Each year 1,200 of these jaws are needed, three to a pneumatic gripper, to turn a piston's stroke into a finger's swing from 0.5 degrees inward to 18.6 degrees outward. Taking the pivot, an 8.01 mm hardened pin, as datum: the jaw rocks in a slot 10.01 wide whose floor lies 14.8 mm inward; below the pivot, a window from 1 to 25 mm down leads to a greased aluminium groove, 9.995 wide, whose centre rises from 16.2 to 7.5 mm below the pivot around a 12 mm core 39.5 mm inward. The customer's finger needs a blade 24 x 10 mm with an M8 thread 36.5 up and 2 inward, midway between two 5 mm dowels 15 x 15 apart, the upper one inward. The piston gives 251 N per jaw for a required 4.34 N m; static loads reach 10 N m, and tip play in the swing may be 0.1 mm.

A bell crank does the job in one piece. Its round head sits 24 mm inward and 16 mm below the pivot, so the lever is never under 23.9 mm: 251 N gives 6.0 N m before friction, against 4.34.

The head slides in the groove under load, so the steel is 42CrMo4, induction-hardened at tail and pivot. The jaw is milled from flat bar, then ground on both faces, in the bore and on the head. It is nickel plated, except in the bore and on the head, which keep their ground sizes of 8.02 and 9.98; 5 µm of nickel in the bore would use up the play on the pin. That leaves 0.015 mm of play at the head and 0.01 on the pin, about 0.06 at the tip in the swing.

The neck is hollowed above and below so that only the head touches the piston. It is about 5 mm thick; at 10 N m it sees 419 N x 8 mm / 44 mm³ = 76 MPa.

The blade's front stands 14 mm inward of the pivot, 0.8 mm off the slot's floor when upright.

The part in CadQuery (millimetres):

```python
"""Jaw. The pivot's axis is z through the origin; x points outward and y up along the blade."""

import math
import cadquery as cq

EDGE = 0.3
JAW_W, JAW_T, JAW_L, JAW_BACK = 24, 9.96, 48.5, 10  # length and back are from the pivot
TIP_R = 0.8
HEEL, HEEL_R = (6.5, -21), 4
KNEE_Y, KNEE_R = (-9, -1), 10  # where the back steps in toward the heel
HEAD, HEAD_D = (-24, -16), 9.98  # ground, and left unplated; 0.015 of play in the piston's groove
NECK_R, NECK_ANGLES = 7, (60, -45)  # where the neck leaves the head, above and below
THROAT_SLOPE, SOLE_SLOPE = 15, 30  # clear of the window and the piston when open
JAW_BORE_D = 8.02  # ground, and left unplated; 0.01 of play on the pin, which with the head's gives under 0.1 at the tip
FINGER_Y = JAW_L - 12
FINGER_THREAD = 8
DOWEL_D, DOWEL_STEP = 5, 15  # 5 H8, on a diagonal
FINGER_AT = (JAW_BACK - JAW_W / 2, FINGER_Y)
DOWELS_AT = [(FINGER_AT[0] + s * DOWEL_STEP / 2, FINGER_Y - s * DOWEL_STEP / 2) for s in (-1, 1)]
JAW_HOLES = [((0, 0), JAW_BORE_D), (FINGER_AT, FINGER_THREAD), *[(at, DOWEL_D) for at in DOWELS_AT]]


def polar(radius, angle, about=(0, 0)):
    return about[0] + radius * math.cos(math.radians(angle)), about[1] + radius * math.sin(math.radians(angle))


def round_corners(sketch, corners):
    """Rounds each corner (x, y, radius) of the sketch."""
    for x, y, radius in corners:
        sketch = sketch.vertices(cq.selectors.NearestToPointSelector((x, y, 0))).fillet(radius).reset()
    return sketch


def jaw_outline(head_d=HEAD_D):
    """Blade, heel and tail. The neck is hollowed above and below, so that only the head touches the piston.

    The head is larger before it is ground."""
    front = JAW_BACK - JAW_W
    head_top, head_bottom = (polar(head_d / 2, a, HEAD) for a in NECK_ANGLES)
    above, below = (polar(head_d / 2 + NECK_R, a, HEAD) for a in NECK_ANGLES)
    throat, instep = polar(NECK_R, THROAT_SLOPE, above), polar(NECK_R, 90 - SOLE_SLOPE, below)
    neck_top = polar(NECK_R, (THROAT_SLOPE + NECK_ANGLES[0] - 180) / 2, above)
    neck_bottom = polar(NECK_R, (90 - SOLE_SLOPE + NECK_ANGLES[1] + 180) / 2, below)
    chin = (front, throat[1] + (throat[0] - front) / math.tan(math.radians(THROAT_SLOPE)))
    sole = (instep[0] + (instep[1] - HEEL[1]) / math.tan(math.radians(SOLE_SLOPE)), HEEL[1])
    corners = [(*sole, HEEL_R), (*HEEL, HEEL_R), (HEEL[0], KNEE_Y[0], KNEE_R), (JAW_BACK, KNEE_Y[1], KNEE_R),
               (JAW_BACK, JAW_L, TIP_R), (front, JAW_L, TIP_R), (*chin, KNEE_R)]
    points = [instep, *[c[:2] for c in corners], throat]
    outline = cq.Sketch()
    for start, end in zip(points, points[1:]):
        outline = outline.segment(start, end)
    outline = (
        outline
        .arc(throat, neck_top, head_top)
        .arc(head_top, polar(head_d / 2, 180, HEAD), head_bottom)
        .arc(head_bottom, neck_bottom, instep)
        .assemble()
    )
    return round_corners(outline, corners)


jaw = (
    cq.Workplane("XY")
    .placeSketch(jaw_outline())
    .extrude(JAW_T / 2, both=True)
    .faces("|Z").edges().chamfer(EDGE)
)
for at, d in JAW_HOLES:
    jaw = jaw.faces(">Z").workplane(origin=(*at, 0)).hole(d)

# the mouths of the holes
jaw = jaw.faces("|Z").edges("%CIRCLE").filter(lambda e: e.IsClosed()).chamfer(EDGE)

result = jaw
```
